Under a robot track's cover, one plate must join three guide blocks on the left rail to three posts that hold the carriage's deck. From the rail's axis, the carriage's middle and the blocks' top face: the blocks are 120 mm wide, with M12 threads on 100 × 80 mm, at 0 and ±285 mm along; the posts, 50 × 110 mm, are welded on 105 mm outboard at 0 and ±360; stop blocks 20 mm thick end at ±450, with M8 screws 27 mm inboard and 105 outboard, 15 mm up; a skirt hangs 130 mm outboard on M6 screws at −260, 100 and 260, 12.5 mm up. Oil pipes come down on the axis at −169.5, −115.5 and 169.5, fixed supports stand 75 mm inboard, the cover's lip is 83 mm up, each post brings up to 24 kN, and 100 are needed a year.

The posts stand outside the rail, so the plate works as a short bracket. At the blocks' outer edge the lever to the posts is 45 mm: 24 kN × 45 mm, over one post's 110 mm of length and 30 mm of thickness, gives 65 MPa. S355 of 35 mm, plasma-cut to 195 × 860 mm, leaves that 30 mm after milling.

Once the posts are welded on and the plate is stress-relieved, the underside is milled 5 mm deep from the inner edge to a shoulder 60 mm outboard. The three blocks are pushed against that shoulder, so they line up without dowels. The inner edge lies 65 mm from the axis, 10 mm clear of the supports.

Twelve 13.5 mm holes have counterbores 13 mm deep, which take the screws' heads. Three 10 mm holes let the oil pipes through. The ends have M8 threads for the stops and the outer edge three M6 for the skirt. Four 6.6 mm holes hold the plate on the milling table.

The model, in FreeCAD:

```python
"""Left carrier. Its origin lies on the rail's axis at the carriage's middle, 5 mm below the blocks' top face; outboard is -x."""

import FreeCAD as App
import Part
from FreeCAD import Vector

GAUGE = 325  # centre line to each beam and rail
BEAM_H = 200
BEAM_Z = 100
BEAM_TOP = BEAM_Z + BEAM_H
EDGE_BREAK = 0.3
PAD_T = 25
SEAT_DEPTH = 5
RAIL_Z = BEAM_TOP + PAD_T - SEAT_DEPTH
BLOCK_W = 120
BLOCK_L = 171
BLOCK_H = 60
BLOCK_HOLES = (100, 80)
BLOCK_Y = (-285, 0, 285)  # their wipers stay on the rails with the buffers fully squeezed
BUFFER_Z = 395
DECK_L = 900
CARRIER_IN, CARRIER_OUT, CARRIER_T, CARRIER_SEAT, CARRIER_SEAT_X = 260, 455, 35, 5, GAUGE + BLOCK_W / 2  # the blocks lie against the shoulder of their seat
CARRIER_Z = RAIL_Z + BLOCK_H - CARRIER_SEAT
RISER_X = 430
STOP_T = 20
STOP_SCREW_X = (298, 430)
STOP_THREAD = 22
CARRIER_L = DECK_L - 2 * STOP_T
SKIRT_SCREW_Y = (-260, 100, 260)
CLEAR = {4: 4.5, 6: 6.6, 8: 9, 10: 11, 12: 13.5, 16: 17.5, 20: 22}
COUNTERBORE = {6: (11, 7), 10: (17.5, 11), 12: (20, 13)}
SIDES = (-1, 1)
DOWN = Vector(0, 0, -1)


def grid(across, along, x=0, y=0):
    """The four corners of a hole pattern."""
    return [(x + i * across / 2, y + j * along / 2) for i in SIDES for j in SIDES]


def bores(points, direction, d, depth):
    """Cylinders for holes that start at the points and run in the direction."""
    return [Part.makeCylinder(d / 2, depth, point, direction) for point in points]


def slab(xs, ys, zs):
    """A block between limits."""
    return Part.makeBox(xs[1] - xs[0], ys[1] - ys[0], zs[1] - zs[0], Vector(xs[0], ys[0], zs[0]))


def top(points):
    """Points on the carrier's top face."""
    return [Vector(x, y, CARRIER_T) for x, y in points]


BLOCK_SCREWS = [point for y in BLOCK_Y for point in grid(*BLOCK_HOLES, 0, y)]
BLOCK_OIL_Y = [y + (BLOCK_L / 2 + 30) * (1 if y < 0 else -1) for y in BLOCK_Y]
CLAMP_Y = (-280, -100, 100, 280)  # holes that hold a carrier on the machine's table
SKIRT_THREAD = 18
CARRIER_CORNER = 5


def stop_holes(side):
    return [(side * (x - GAUGE), BUFFER_Z - CARRIER_Z) for x in STOP_SCREW_X]


side = -1

inner, outer = side * (CARRIER_IN - GAUGE), side * (CARRIER_OUT - GAUGE)
plate = slab((outer, inner), (-CARRIER_L / 2, CARRIER_L / 2), (0, CARRIER_T))
corners = [e for e in plate.Edges if e.BoundBox.ZLength > 1 and abs(e.CenterOfMass.x - outer) < 0.01]
plate = plate.makeFillet(CARRIER_CORNER, corners)
plate = plate.makeChamfer(EDGE_BREAK, [e for e in plate.Edges if e.BoundBox.ZLength < 1])
plate = plate.cut(slab((side * (CARRIER_SEAT_X - GAUGE), inner), (-CARRIER_L / 2, CARRIER_L / 2), (0, CARRIER_SEAT)))
plate = plate.cut(bores(top(BLOCK_SCREWS), DOWN, CLEAR[12], CARRIER_T))
plate = plate.cut(bores(top(BLOCK_SCREWS), DOWN, *COUNTERBORE[12]))
plate = plate.cut(bores(top([(0, y) for y in BLOCK_OIL_Y]), DOWN, 10, CARRIER_T))
plate = plate.cut(bores(top([(side * (RISER_X - GAUGE), y) for y in CLAMP_Y]), DOWN, CLEAR[6], CARRIER_T))
for end in SIDES:
    points = [Vector(x, end * CARRIER_L / 2, z) for x, z in stop_holes(side)]
    plate = plate.cut(bores(points, Vector(0, -end, 0), 8, STOP_THREAD))
plate = plate.cut(bores([Vector(outer, y, CARRIER_T / 2) for y in SKIRT_SCREW_Y], Vector(1, 0, 0), 6, SKIRT_THREAD))

result = plate
Part.show(result)
```
